Four swinging joints carry the cutter deck of a slope mower, and each needs a housing for two flanged plain bushes, 14 x 16 x 12 mm with 1 mm flanges. Taking the side wall's outer face as zero and measuring inward, the wall is 3.4 mm thick and a second plate stands from 36.6 to 40 mm. A lever may sweep across the outside 1.2 mm from the wall, and an arm swings inside with its near face at 45.2 mm. The joint turns slowly through 44° in dust and water, under up to 1,800 N from a lift actuator. That makes 2,000 housings a year.

The bushes must share one axis although they sit at two separate plates, so I use one turned sleeve through both, in weldable S235. It is 44 mm long and starts flush with the wall's outer face. With a bush flange at each end, 0.2 mm of play remains to the lever and to the arm.

The outside is 24 mm, which leaves a 4 mm wall round the 16 mm bore. Even if one bush took the whole load, it would see 1,800 / (14 x 12) = 10.7 MPa.

A lever passes 1.2 mm from the wall, so a weld bead can't stand proud there. A 2.5 mm bevel at the outer end sinks it into the wall's thickness. The bevel leaves an end face only 19 mm across, so the bush's 22 mm flange seats partly on the weld, which is ground flush with the wall before the bush goes in. The inner end stands 4 mm past the second plate, which gives room for a fillet weld. The bore is turned 1 mm small, because the heat would distort a finished seat. After welding, a core drill opens it to 15.75 mm and a reamer finishes it to 16 H7, the size that the model shows.

The model, in OpenSCAD:

```openscad
// Pivot boss.

$fn = 96;

BOSS_D = 24;
BOSS_L = 44;
BOSS_BEVEL = 2.5;
BUSH_OD = 16;

// the bevel sinks its weld into the wall's outer face
rotate_extrude()
    polygon([
        [BUSH_OD / 2, 0],
        [BOSS_D / 2 - BOSS_BEVEL, 0],
        [BOSS_D / 2, BOSS_BEVEL],
        [BOSS_D / 2, BOSS_L - 0.5],
        [BOSS_D / 2 - 0.5, BOSS_L],
        [BUSH_OD / 2, BOSS_L]
    ]);
```
